A robot's shoulder needs a buffer at each end of its swing, 120 a year in all, to catch the loaded arm at 148°/s: about 480 J in one blow, some 155 mm from the axis. Each is fixed to a cast lug with two M6 threads 50 mm apart and 14 mm deep; the smaller of the two seats is flat over 91 x 51 mm, and a cast ledge strikes the buffer's far face. The lugs can be placed to suit a buffer up to 50 mm thick, and grease, brass dust and water reach it.

A blow of 480 J calls for volume and travel. Polyurethane of 95 Shore A stores much energy in little room and stands grease. The shape is a plain block, so it is sawn from strip and drilled; at 120 a year a mould would gain little.

The pad is 85 x 30 mm and 42 mm thick, and fits the smaller seat, so one part serves both ends. Squeezed to half its thickness it should take about 500 J: a mean force of 500 / 0.021 = 24 kN, or about 10 MPa over its face outside the counterbores. That is little margin, and must be tested.

Two 6.6 mm holes match the threads. Counterbores 11 mm wide and 34 mm deep sink the screw heads, leaving 8 mm of pad under them. At half thickness the ledge is still 21 mm from the seat, and the heads reach only 14 mm, so metal doesn't meet metal.

CAD program (build123d, mm):

```python
"""J2 stop pad."""

import math
from collections import namedtuple
from build123d import *

WAYS = {"+x": (1, 0, 0), "-x": (-1, 0, 0), "+y": (0, 1, 0), "-y": (0, -1, 0), "+z": (0, 0, 1), "-z": (0, 0, -1)}
CENTRE = ((0, 0),)


def facing(way, x=0, y=0, z=0, turn=0):
    """A plane through (x, y, z) that looks along way, turned about that way."""
    plane = Plane((x, y, z), x_dir=WAYS["+z" if "x" in way else "+x"], z_dir=WAYS[way])
    return Plane(plane.location * Rot(0, 0, turn))


def polar(radius, angle):
    return radius * math.cos(math.radians(angle)), radius * math.sin(math.radians(angle))


Holes = namedtuple("Holes", "name face spots d depth kind point", defaults=["through", None])  # or blind, tap, tap through, ream, ream through
Seat = namedtuple("Seat", "name face d depth above inner spots fit", defaults=[0, 5, 0, CENTRE, False])
Flat = namedtuple("Flat", "name face length width above", defaults=[5])
Slot = namedtuple("Slot", "name face start end width depth bent", defaults=[False])  # bent: an arc about the plane's origin
Groove = namedtuple("Groove", "name face d width")  # in a bore; the plane is its lower flank
Pocket = namedtuple("Pocket", "name face circles depth")
Mouth = namedtuple("Mouth", "name face d side", defaults=[1])  # a chamfer where a seat's wall meets the cast skin at this face; side is -1 round an island
Pad = namedtuple("Pad", "piece wide high thick screws")
LEAD_IN = 0.5
RIM_BREAK = 0.5
DRILL_POINT = 140
PITCH = {3: 0.5, 4: 0.7, 5: 0.8, 6: 1, 8: 1.25, 10: 1.5, 12: 1.75, 16: 2, 20: 2.5}
PLUGS = {10: (1, 8, 14, 3, 5), 24: (1.5, 14, 29, 4, 12), 36: (1.5, 16, 42, 5, 19)}  # DIN 908: pitch, length, collar, its height, socket
CLEAR = {3: 3.4, 4: 4.5, 5: 5.5, 6: 6.6, 8: 9, 10: 11, 12: 13.5, 16: 18}
J2_PAD = Pad("J2 stop pad", 85, 30, 42, ((-25, 0), (25, 0)))
PAD_GRIP = 8


def pad_holes(pad):
    top = facing("+z", z=pad.thick)
    return [Holes("screw holes", top, pad.screws, CLEAR[6], pad.thick), Seat("counterbores", top, 11, pad.thick - PAD_GRIP, spots=pad.screws)]


def tangents(circles, grow=0):
    """The arcs (start, middle, end, centre, radius) of a belt laid anticlockwise round circles (x, y, r); a negative r is a hollow."""
    circles = [(x, y, r + grow) for x, y, r in circles]
    normals = [math.degrees(math.atan2(b[1] - a[1], b[0] - a[0]) - math.acos(max(-1, min(1, round((a[2] - b[2]) / math.dist(a[:2], b[:2]), 12))))) for a, b in zip(circles, circles[1:] + circles[:1])]
    arcs = []
    for k, (x, y, r) in enumerate(circles):
        sweep = (normals[k] - normals[k - 1]) % math.copysign(360, r)
        arcs.append((*((x + u, y + v) for u, v in (polar(r, normals[k - 1] + sweep * share) for share in (0, 0.5, 1))), (x, y), r))
    return arcs


def outline(circles, plane=Plane.XY, grow=0):
    arcs, edges = tangents(circles, grow), []
    for arc, following in zip(arcs, arcs[1:] + arcs[:1]):
        edges.append(Edge.make_three_point_arc(*arc[:3]))
        if math.dist(arc[2], following[0]) > 1e-4:
            edges.append(Edge.make_line(arc[2], following[0]))
    return plane * Face(Wire(edges))


def section(rows, plane=Plane.XZ):
    """A polygon through rows (u, v) or (u, v, rounding)."""
    with BuildSketch(plane) as sketch:
        with BuildLine():
            Polyline(*(row[:2] for row in rows), close=True)
        make_face()
        for u, v, radius in (row for row in rows if len(row) == 3):
            fillet(sketch.vertices().sort_by_distance((u, v, 0))[0], radius)
    return sketch.sketch


def spun(rows, plane=Plane.XY):
    """A body of revolution about the plane's normal, through rows (radius, height, rounding)."""
    with BuildPart() as body:
        revolve(section(rows), Axis.Z)
    return plane * body.part


def rod(d, z0, z1, plane=Plane.XY, at=(0, 0)):
    return Solid.make_cylinder(d / 2, z1 - z0, Plane(plane.from_local_coords((*at, z0)), plane.x_dir, plane.z_dir))


def block(x0, x1, y0, y1, z0, z1):
    return Solid.make_box(x1 - x0, y1 - y0, z1 - z0, Plane((x0, y0, z0)))


def pilot_drill(holes):
    """Diameter and full depth of the drill that opens these holes, and their thread's pitch."""
    pitch = PLUGS[holes.d][0] if holes.kind == "port" else PITCH[holes.d] if "tap" in holes.kind else 0
    d = round(holes.d - 0.2 * ("ream" in holes.kind) - pitch + 0.001, 1)
    return d, holes.depth + {"tap": 2 * pitch, "port": 2 * pitch, "ream": 1}.get(holes.kind, 0), pitch


def removed_by(cut):
    """The solids that a machined feature takes away."""
    if isinstance(cut, Flat):
        return [cut.face * block(-cut.length / 2, cut.length / 2, -cut.width / 2, cut.width / 2, 0, cut.above)]
    if isinstance(cut, Pocket):
        return [Solid.extrude(outline(cut.circles, cut.face), -cut.face.z_dir * cut.depth)]
    if isinstance(cut, Groove):
        return [rod(cut.d, 0, cut.width, cut.face)]
    if isinstance(cut, Slot):
        with BuildSketch(cut.face) as slot:
            with BuildLine(mode=Mode.PRIVATE) as path:
                RadiusArc(cut.start, cut.end, -math.hypot(*cut.start)) if cut.bent else Line(cut.start, cut.end)
            SlotArc(path.wire(), cut.width)
        return [Solid.extrude(slot.sketch.face(), -cut.face.z_dir * cut.depth)]
    r = cut.d / 2
    if isinstance(cut, Seat):
        wall = [(r, -LEAD_IN), (r + LEAD_IN, 0), (r + LEAD_IN, cut.above)] if cut.fit else [(r, cut.above)]
        rows = [(cut.inner / 2, -cut.depth), (r, -cut.depth), *wall, (cut.inner / 2, cut.above)]
    elif isinstance(cut, Mouth):
        return [spun([(r + cut.side * out, z) for out, z in ((-0.2, -RIM_BREAK - 0.2), (RIM_BREAK + 2, 2), (-0.2, 2))], cut.face)]
    elif "through" in cut.kind:
        rows = [(0, -cut.depth - 0.5), (r, -cut.depth - 0.5), (r, 0.5), (0, 0.5)]
    else:
        d, depth, _ = pilot_drill(cut)
        step = [(d / 2, -depth), (d / 2, -cut.depth)] if depth > cut.depth else []
        rows = [(0, -depth - d / 2 / math.tan(math.radians((cut.point or DRILL_POINT) / 2))), *step, (r, -cut.depth), (r, 0.5), (0, 0.5)]
    tool = spun(rows).solid()
    return [cut.face.location * Pos(*spot) * tool for spot in cut.spots]


def machine(cuts):
    """Cuts the features out of the part that is being built."""
    for cut in cuts:
        add(removed_by(cut), mode=Mode.SUBTRACT, clean=cut is cuts[-1])


wide = J2_PAD.wide
high = J2_PAD.high
thick = J2_PAD.thick
cuts = pad_holes(J2_PAD)

with BuildPart() as pad:
    with BuildSketch():
        Rectangle(wide, high)
    extrude(amount=thick)
    machine(cuts)

result = pad.part
```
